In front of a mower's hood stands a tubular hoop filled with mesh, which keeps branches and debris back. It must come off for work on the head. One of these parts joins each leg of the hoop to the hood's side plate.

Coordinates start at the foot of the leg's centre line, measured along the leg and backward from it:
- leg: steel tube, 22 mm outside; its inner side runs 4 mm outside the side plate;
- side plate: 8 mm, with two M8 threads 25 mm behind the centre line, 10 and 42 mm up;
- screws with flanges 18 mm across, 12 mm long.

A branch may push the hoop's top, 315 mm up, with 300 N; each leg takes half. Vibration, rain and sap act on it too. Production is 800 a year.

Half of 300 N, 289 mm above the middle of the screws, is 43 N m at each leg. The screws are 32 mm apart, so the moment puts about 1.35 kN sideways on each. With half of the leg's 150 N added, the upper one sees 1.43 kN.

A flat plate fits the 4 mm between tube and side plate exactly. It is laser cut from 4 mm S235 and welded to the tube. Bearing pressure at the upper screw is 1,430 / (4 × 8) = 45 MPa.

The plate is 66 mm high, from 4 mm below the tube's foot to 62 mm up it, which gives the weld length on the leg. Between weld and screws that full height carries the moment at about 15 MPa. The front edge is flush with the tube. The rear edge is 14 mm behind the centres of the 9 mm holes, so the screw flanges sit fully on the plate, with 5 mm between them and the tube for a socket.

The model, in FreeCAD:

```python
"""Hoop tab. x runs forward from the leg's centre line, so what lies behind it is negative; z runs up the leg from its foot; y = 0 is the middle of the plate."""

import math
import FreeCAD as App
import Part
from FreeCAD import Vector

WALL = 4  # thickness of the plate
CLEAR = {3: 3.4, 4: 4.5, 6: 6.6, 8: 9, 10: 11, 12: 13.5, 20: 20.5}  # clearance holes
HOOP_BOLTS = ((-25, 42), (-25, 10))


def outline(points):
    """A face through points (x, y); a third number rounds that corner."""
    spots, ends = [Vector(p[0], p[1], 0) for p in points], []
    for k, p in enumerate(points):
        a, b = (spots[k - 1] - spots[k]).normalize(), (spots[(k + 1) % len(spots)] - spots[k]).normalize()
        r, half = p[2] if len(p) > 2 else 0, a.getAngle(b) / 2
        back = r / math.tan(half)
        crown = spots[k] + (a + b).normalize() * (r / math.sin(half) - r) if r else None
        ends.append((spots[k] + a * back, crown, spots[k] + b * back))
    edges = []
    for k, (start, crown, end) in enumerate(ends):
        if (start - ends[k - 1][2]).Length > 1e-6:
            edges.append(Part.LineSegment(ends[k - 1][2], start).toShape())
        if crown is not None:
            edges.append(Part.Arc(start, crown, end).toShape())
    return Part.Face(Part.Wire(edges))


def holes(d, spots):
    return [Part.makeCylinder(d / 2, WALL, Vector(x, y, 0)) for x, y in spots]


tab = outline([(-39, -4, 6), (11, -4, 4), (11, 62, 4), (-39, 62, 10)]).extrude(Vector(0, 0, WALL))
tab = tab.cut(holes(CLEAR[8], HOOP_BOLTS))
tab.translate(Vector(0, 0, -WALL / 2))
tab.rotate(Vector(0, 0, 0), Vector(1, 0, 0), 90)

result = tab
Part.show(result)
```
